Rice is weighed in a cup whose floor is two half bowls that swing apart; this is the right half, 1,200 a year. Datum: the cup's axis at pivot height, y to the rear. The cup above is 57 mm in inner radius and ends at z 1. The half rides on an 8 mm shaft at x 68, which runs forward from the rear to y -59. From y -49 to 49 the cup covers the shaft with a hood of 10 mm inner radius, open below, which the half must pass when it is pulled off. On the shaft are a 3 × 18 mm cross pin at y 58, upright when shut, which turns the half, and a rubber ring of about 9 mm at y 49.5, which holds it on. It opens 47° by machine and 50° by hand. The two halves together hold 500 g, about half a litre of it below the pivots, and a spring presses them shut with 1 N m. A reed switch behind a wall at y 79, x 14 must sense the shut half through a magnet. Staff pull it off forward for washing.

The half carries only 2.5 N of rice, but it must wash clean and come off by hand. Polypropylene does both; blue shows up if a piece breaks off into rice. It is injection moulded with the rim in the parting face.

The bowl is 79 mm deep with a 2.5 mm wall. At the rim it is 58.5 mm in inner radius, 1.5 mm wider than the cup, so falling rice meets no ledge. The split face leans for draft: the halves nearly touch at the tip and stand about 1.6 mm apart at the rim, still narrow for a grain.

Two ribbed arms lead to hubs on the shaft. The rear hub has a flared slot that finds the cross pin and a cone that lets the rubber ring in. The front hub carries a tab 30 mm long for the finger.

A 6 × 5 mm magnet is moulded in behind the rim, under 0.75 mm of plastic. The pins that hold it in the mould leave a 3 mm hole at each end, so the magnet itself must stand washing.

The part in FreeCAD (millimetres):

```python
"""Right shutter, with its origin on the brief's datum.

The constants for hubs, pins and magnet count y from the machine's origin; less CUP_Y, they are the brief's y.
"""

import FreeCAD as App
import Part
from FreeCAD import Vector
from math import radians, tan

WALL, THIN_WALL, RIB = 3.0, 2.5, 2.0
DRAFT, COVER_DRAFT = tan(radians(0.7)), tan(radians(2))
MAGNET_D = 6
MAGNET_BOSS_D, MAGNET_SKIN = 11, 0.75  # round a magnet that is moulded in
PIVOT_X, PIVOT_Z = 68, 252
CUP_Y = -146
BOWL = [(61, 0), (59.5, -17), (50, -37), (22, -68), (0, -79)]
SHAFT_D, HUB_D, FRONT_HUB, REAR_HUB, HUB_L = 8, 15, -200, -100, 14
REAR_HUB_END, HUB_CONE, SLOT_FLARE = -83, (10.6, 10), 3.2  # the rear hub's lead-ins for O-ring and cross pin
SHUTTER_MAGNET, SHUTTER_MAGNET_H = (14, -76.5), 5  # it works its reed through the wall behind the half
TAB_L = 30
ARM_RIBS = (-43, 48.5, 54.5)
PIN_D = 3
PIN_L = 18
PIN_YS = (-88, 12)


def prism(corners, way):
    """A polygon, extruded by the vector way."""
    return Part.Face(Part.makePolygon([*corners, corners[0]])).extrude(way)


def boss(start, way, length, d):
    """A drafted round boss, from its free end toward its root."""
    return Part.makeCone(d / 2, d / 2 + DRAFT * length, length, start, way)


def rod(start, way, length, d):
    return Part.makeCylinder(d / 2, length, start, way)


def rib(x0, x1, y, z0, z1, thick=RIB):
    """An upright rib along x, thinnest at its free edge z0."""
    sections = []
    for z, more in ((z0, 0), (z1, DRAFT * abs(z1 - z0))):
        left, right, side = x0 - more, x1 + more, thick / 2 + more
        sections.append(Part.makePolygon([
            Vector(left, y - side, z),
            Vector(right, y - side, z),
            Vector(right, y + side, z),
            Vector(left, y + side, z),
            Vector(left, y - side, z),
        ]))
    return Part.makeLoft(sections, True, True)


SHUTTER_MAGNET_Z = PIVOT_Z - MAGNET_SKIN - SHUTTER_MAGNET_H


def bowl_body(inset=0.0):
    """The shut shutter as one solid."""
    points = [Vector(r - inset * k, 0, z + inset * m) for (r, z), (k, m) in zip(BOWL, ((1, 0), (0.96, 0.25), (0.8, 0.6), (0.58, 0.82), (0, 1)))]
    curve = Part.BSplineCurve()
    curve.interpolate(Points=points, InitialTangent=Vector(-0.04, 0, -1), FinalTangent=Vector(-1, 0, 0))
    closing = Part.makePolygon([points[-1], Vector(0, 0, 0), points[0]])
    profile = Part.Face(Part.Wire([curve.toShape(), *closing.Edges]))
    bowl = profile.revolve(Vector(0, 0, 0), Vector(0, 0, 1), 360)
    return bowl.rotated(Vector(0, 0, 0), Vector(0, 0, 1), 180)


def split_x(z):
    """The x of the half's leaning split face at height z."""
    return 0.05 + DRAFT * 0.8 * (z - BOWL[-1][1])


TAB_Y = FRONT_HUB - CUP_Y


def finger_tab(y, thick):
    r = HUB_D / 2 + 3.5
    # the flanks leave the circle round the hub at (0.8 r, -0.6 r)
    corners = [(-0.8 * r, -0.6 * r), (-r + 3, -9), (-3.5, -TAB_L), (3.5, -TAB_L), (r - 3, -9), (0.8 * r, -0.6 * r)]
    points = [Vector(PIVOT_X + u, y, v) for u, v in corners]
    flanks = Part.makePolygon(points)
    arc = Part.Arc(points[-1], Vector(PIVOT_X, y, r), points[0]).toShape()
    tab = Part.Face(Part.Wire([*flanks.Edges, arc])).extrude(Vector(0, thick, 0))
    tip = [e for e in tab.Edges if e.BoundBox.YLength > thick / 2 and e.CenterOfMass.z < 1 - TAB_L]
    return tab.makeFillet(3.2, tip)


def shutter_bores():
    """What the side cores form: the hollow of the finger tab, the shaft's bores and the slot for its cross pin."""
    corners = [(-5.5, -10), (-1.8, 2.2 - TAB_L), (1.8, 2.2 - TAB_L), (5.5, -10)]
    hollow = prism([Vector(PIVOT_X + u, TAB_Y + 2, v) for u, v in corners], Vector(0, -2, 0))
    hollow = hollow.makeFillet(1, [e for e in hollow.Edges if e.BoundBox.YLength > 1])
    end, pin, half = REAR_HUB_END - CUP_Y, PIN_YS[0] - CUP_Y, PIN_D / 2 + 0.1
    # flared for the pin, and coned for the O-ring
    corners = [(half, pin - half), (half, pin + half), (SLOT_FLARE, end), (SLOT_FLARE, end + 2)]
    corners += [(-u, v) for u, v in reversed(corners)]
    depth = PIN_L / 2 + 1
    slot = prism([Vector(PIVOT_X + u, v, -depth) for u, v in corners], Vector(0, 0, 2 * depth))
    cone = Part.makeCone((SHAFT_D + 0.25) / 2, HUB_CONE[0] / 2, HUB_CONE[1], Vector(PIVOT_X, end - HUB_CONE[1], 0), Vector(0, 1, 0))
    return [
        hollow,
        rod(Vector(PIVOT_X, TAB_Y + HUB_L, 0), Vector(0, -1, 0), HUB_L, SHAFT_D + 0.25),
        rod(Vector(PIVOT_X, REAR_HUB - CUP_Y, 0), Vector(0, 1, 0), HUB_L, SHAFT_D + 0.25),
        cone,
        slot,
    ]


def shutter_magnet():
    return rod(Vector(SHUTTER_MAGNET[0], SHUTTER_MAGNET[1] - CUP_Y, SHUTTER_MAGNET_Z - PIVOT_Z), Vector(0, 0, 1), SHUTTER_MAGNET_H, MAGNET_D)


def drafted_end(part, y, way):
    """Ends a piece at y with two faces that slope back from the parting plane z = 0."""
    size = 50
    back = y - way * size * COVER_DRAFT / 2
    beyond = prism([
        Vector(0, y, 0),
        Vector(0, back, size),
        Vector(0, y + way * size, size),
        Vector(0, y + way * size, -size),
        Vector(0, back, -size),
    ], Vector(2 * PIVOT_X, 0, 0))
    return part.cut(beyond)


def make_right_shutter():
    ear_x, ear_y = SHUTTER_MAGNET[0], SHUTTER_MAGNET[1] - CUP_Y
    ear_h = SHUTTER_MAGNET_H + 2 * MAGNET_SKIN

    # a bead round the rim, and an arm to each hub
    bead = Part.makeCylinder(BOWL[0][0] + 2, WALL, Vector(0, 0, -WALL))
    pieces = [bead.rotated(Vector(0, 0, 0), Vector(0, 0, 1), 180)]
    for y in (FRONT_HUB, REAR_HUB):
        pieces.append(Part.makeBox(PIVOT_X - 20 - 5, HUB_L - 2, WALL, Vector(20, y - CUP_Y + 1, -WALL)))
    ear_w = MAGNET_BOSS_D - 2
    pieces.append(Part.makeBox(ear_w, 14, WALL, Vector(ear_x - ear_w / 2, ear_y - 14, -WALL)))
    pieces.append(boss(Vector(ear_x, ear_y, -ear_h), Vector(0, 0, 1), ear_h, MAGNET_BOSS_D))

    front_hub = rod(Vector(PIVOT_X, TAB_Y, 0), Vector(0, 1, 0), HUB_L + 1, HUB_D)
    pieces.append(drafted_end(front_hub, TAB_Y + HUB_L, 1))

    # as high as its cross pin is long
    end = REAR_HUB_END - CUP_Y
    ellipse = Part.Ellipse(Vector(PIVOT_X, end, PIN_L / 2 + 0.3), Vector(PIVOT_X + HUB_D / 2, end, 0), Vector(PIVOT_X, end, 0))
    rear_hub = Part.Face(Part.Wire(ellipse.toShape())).extrude(Vector(0, -(REAR_HUB_END - REAR_HUB + 1), 0))
    pieces.append(drafted_end(rear_hub, REAR_HUB - CUP_Y, -1))

    corners = [(0, 0), (PIVOT_X, 0), (PIVOT_X, -7), (PIVOT_X - 8, -14), (0, -22)]
    web = prism([Vector(x, -PIVOT_X, z) for x, z in corners], Vector(0, 2 * PIVOT_X, 0))
    for y in ARM_RIBS:
        pieces.append(rib(12, PIVOT_X - 1, y, -22, -1).common(web))

    pieces.append(drafted_end(finger_tab(TAB_Y, 5), TAB_Y + 4, 1))

    half = bowl_body().multiFuse(pieces).removeSplitter()
    half = half.cut(bowl_body(THIN_WALL))

    corners = [(split_x(-100), -100), (split_x(20), 20), (-100, 20), (-100, -100)]
    half = half.cut(prism([Vector(x, -100, z) for x, z in corners], Vector(0, 200, 0)))

    for bore in shutter_bores():
        half = half.cut(bore)
    # the magnet stands between two pins in the mould
    half = half.cut(shutter_magnet())
    return half.cut(rod(Vector(ear_x, ear_y, 0), Vector(0, 0, -1), ear_h, 3))


result = make_right_shutter()
Part.show(result)
```
